Behind one cabinet door of a rail transfer car sits the control gear, about 2 kg. We want to wire it on the bench and put it in as a unit. Design its carrier; twelve a year.

Take the middle of the cabinet's four M6 standoffs as datum; they are 350 apart across and 270 in height. They hold the carrier 10 mm off the back wall, which nobody can reach behind. It must pass through a door opening of 430 x 360.

It carries a mounting rail, 340 long, with M5 screws 320 apart, at 75 up. A radio receiver has two M5 screws 104 apart, centred 110 right and 65 down. A relay board is centred 62 left and 65 down, with holes at ±33 and ±100 across and ±40 in height. Its solder side must stay clear of metal. The car shakes at rail joints.

With only 10 mm behind it, no nut can be held there, so the M5 screws must thread into the carrier itself. That sets the thickness: 5 mm of S235 gives an M5 screw five millimetres of thread, and stays stiff when the car shakes.

The plate is 370 x 290. It leaves 10 mm outside the standoff screws' centres and passes the door opening flat. Its four 6.6 holes let M6 screws find the standoffs.

Rail and receiver get four tapped M5 holes. The relay board stands on eight pressed-in standoffs, whose 4.2 seats are laser-cut small and then reamed, as a laser's edge is too rough for a press fit. They hold the board's back 7 mm off the plate.

It is zinc-plated: paint would clog the threads and insulate the metal.

The model, in CadQuery:

```python
"""Control chassis, drawn about the datum. RAIL_Z and the places ending in _AT are the car's: across from its middle, and up from the rail head."""

import cadquery as cq

CHASSIS = (370, 290)
CHASSIS_AT = (230, 345)
CHASSIS_T = 5
CHASSIS_POST = (175, 135)
RAIL_Z = 420
RAIL_SCREW = 160
BOARD_AT = (168, 280)
BOARD_HOLE_X = (33, 100)
BOARD_HOLE_Y = 40
RADIO_AT, RADIO_SCREW = (340, 280), 52
SIDES = (-1, 1)


def corners(x, y):
    return [(i * x, j * y) for i in SIDES for j in SIDES]


def on_chassis(points):
    return [(x - CHASSIS_AT[0], z - CHASSIS_AT[1]) for x, z in points]


CONTROL_SCREWS = [(x + s * half, z) for x, z, half in ((CHASSIS_AT[0], RAIL_Z, RAIL_SCREW), (*RADIO_AT, RADIO_SCREW)) for s in SIDES]
BOARD_HOLES = [p for x in BOARD_HOLE_X for p in corners(x, BOARD_HOLE_Y)]
BOARD_SCREWS = [(BOARD_AT[0] + x, BOARD_AT[1] + z) for x, z in BOARD_HOLES]

result = (
    cq.Workplane("XY")
    .rect(*CHASSIS)
    .extrude(CHASSIS_T)
    .edges("|Z")
    .fillet(5)
    .faces(">Z")
    .workplane(origin=(0, 0, 0))
    .pushPoints(corners(*CHASSIS_POST))
    .hole(6.6)
    .pushPoints(on_chassis(CONTROL_SCREWS))
    .hole(5)
    .pushPoints(on_chassis(BOARD_SCREWS))
    .hole(4.2)
)
```
